- Function: carry a brass wheel, and drive the next, slower wheel of a small servo.
- Axis upright, between two brass bushes whose faces are 5.4 mm apart. Datum is the lower face. The bores are 1.5 mm across, 1.6 mm deep and closed behind.
- End float wanted: 0.3 mm.
- Brass wheel: from 0.1 to 1.4 up. Its socket has twelve grooves, 3.88 across and 0.56 wide, round a 3.2 mm hole.
- Driven wheel: hardened steel, 48 teeth, module 0.3, 20°, profile shift -0.45, at 9.0 mm centres, from 2.9 to 4.9 up. The ratio is 4:1.
- No through pin is possible, as the space below the lower bush belongs to the motor's shaft.
- 0.10 N m at stall, 975 rpm unloaded, greased.
- Yearly need: 50,000.

With no room for a through pin, the pinion has to be its own shaft. It is one piece of case-hardening steel: a toothed body 5.1 mm long, which leaves the 0.3 mm of float, and a pivot at each end. The pivots are 1.48 mm across, ground for 0.02 mm of play in the bushes. At 1.5 mm long they stay 0.1 mm short of the closed ends.

Twelve teeth give 4:1, with a shift of +0.4 against undercut. At stall they carry 102 N mm / 1.8 mm = 57 N on about 2 mm of face, or 95 MPa before the form factor. That leaves brass little margin, and the mating wheel is hard, so the teeth are case-hardened.

The lower 1.4 mm of the teeth is turned down to 3.9 mm. It presses 0.02 mm tight into the brass wheel's grooves and drives by shape. The pivots' ends have 0.15 mm chamfers to find their bores.

The model, in build123d:

```python
"""Second pinion. In one piece with its two pivots, so that gear 2 is carried from both ends."""

import math
from build123d import *

WELL_Z = 23.7
HOOD_POST_Z = 29.9
PRESSURE_ANGLE, SHIFT, BACKLASH = 20, 0.4, 0.015
SECOND_PINION = (0.3, 12, SHIFT, BACKLASH)
EDGE = 0.1  # chamfer on turned edges
PIVOT_D, PIVOT_L, PIVOT_CHAMFER = 1.48, 1.5, 0.15  # ground ends of the second pinion, which turn in the bushes
END_FLOAT, GEAR_GAP = 0.3, 0.3  # of the gears on each axis, and between overlapping faces once that float is taken up
BUSH_FLANGE_T = 0.3
SMALL_STUB = (3.9, 3.2, 0.56)
STEP_L = 0.9
FIRST_STUB_L = 1.3
SECOND_STUB_L, SECOND_WHEEL_T = 1.4, 1.5
THIRD_PINION_L = 7.3
FIRST_Z = WELL_Z + BUSH_FLANGE_T
SECOND_Z = HOOD_POST_Z + BUSH_FLANGE_T
SECOND_WHEEL_Z = FIRST_Z + FIRST_STUB_L + END_FLOAT + GEAR_GAP
THIRD_Z = SECOND_WHEEL_Z + SECOND_WHEEL_T + END_FLOAT + GEAR_GAP
THIRD_TOP_Z = THIRD_Z + THIRD_PINION_L
SECOND_PINION_L = THIRD_TOP_Z - SECOND_Z
UP = Align.CENTER, Align.CENTER, Align.MIN


def tan(degrees):
    return math.tan(math.radians(degrees))


def level(z):
    return Plane.XY.offset(z)


def round_edges(part, d, z):
    """The circular edges of that diameter at that height."""
    return [e for e in part.edges().filter_by(GeomType.CIRCLE) if abs(2 * e.radius - d) < 0.12 and abs(e.arc_center.Z - z) < 1e-4]


def tip_d(gear):
    module, teeth, shift, _ = gear
    return module * (teeth + 2 + 2 * shift)


def gear_outline(gear, z=0):
    """Involute teeth, 2.25 modules deep, the first one on +x."""
    module, teeth, shift, backlash = gear
    pitch_r, tip_r = module * teeth / 2, tip_d(gear) / 2
    root_r, base_r = tip_r - 2.25 * module, pitch_r * math.cos(math.radians(PRESSURE_ANGLE))
    thickness = module * (math.pi / 2 + 2 * shift * tan(PRESSURE_ANGLE)) - backlash

    def involute(r):
        angle = math.acos(min(base_r / r, 1))
        return math.tan(angle) - angle

    def flank(r, tooth, side):
        angle = 2 * math.pi * tooth / teeth + side * (thickness / 2 / pitch_r + involute(pitch_r) - involute(r))
        return r * math.cos(angle), r * math.sin(angle)

    foot_r = max(root_r, base_r)
    radii = [foot_r, (foot_r + tip_r) / 2, tip_r]
    with BuildSketch(level(z)) as outline:
        with BuildLine():
            for tooth in range(teeth):
                for side in (-1, 1):
                    ThreePointArc(*[flank(r, tooth, side) for r in radii])
                    if foot_r > root_r:
                        Line(flank(root_r, tooth, side), flank(foot_r, tooth, side))
                RadiusArc(flank(tip_r, tooth, -1), flank(tip_r, tooth, 1), -tip_r)
                RadiusArc(flank(root_r, tooth, 1), flank(root_r, tooth + 1, -1), -root_r)
        make_face()
    return outline.sketch


def half_section(points):
    """A turned outline from (diameter, z) points, to revolve about z."""
    with BuildSketch(Plane.XZ) as section:
        Polygon(*[(d / 2, z) for d, z in points], align=None)
    return section.sketch


def pinion_blank(gear, length, stub_d=None, stub_l=0, step_d=None):
    """The turned outline of a pinion from z = 0 up, as (diameter, z); the stub is at the lower end."""
    d = tip_d(gear)
    root = [(stub_d, stub_l - STEP_L - 2 * EDGE), (step_d, stub_l - STEP_L), (step_d, stub_l)] if step_d else [(stub_d, stub_l)]
    foot = [(stub_d - 4 * EDGE, 0), (stub_d, 2 * EDGE), *root, (d, stub_l)] if stub_l else [(d - 2 * EDGE, 0), (d, EDGE)]
    return [*foot, (d, length - EDGE), (d - 2 * EDGE, length)]


def pinion(gear, length, bore_d=None, stub_d=None, stub_l=0, step_d=None):
    with BuildPart() as part:
        extrude(gear_outline(gear), length)
        blank = [(d + 0.002, z) for d, z in pinion_blank(gear, length, stub_d, stub_l, step_d)]
        revolve(half_section([(0, 0), *blank, (0, length)]), Axis.Z, mode=Mode.INTERSECT)
        if bore_d:
            Cylinder(bore_d / 2, length, align=UP, mode=Mode.SUBTRACT)
    return part.part


with BuildPart() as part:
    add(pinion(SECOND_PINION, SECOND_PINION_L, None, SMALL_STUB[0], SECOND_STUB_L))
    with Locations((0, 0, -PIVOT_L)):
        Cylinder(PIVOT_D / 2, SECOND_PINION_L + 2 * PIVOT_L, align=UP)
    chamfer(round_edges(part, PIVOT_D, -PIVOT_L) + round_edges(part, PIVOT_D, SECOND_PINION_L + PIVOT_L), PIVOT_CHAMFER)

result = part.part
```
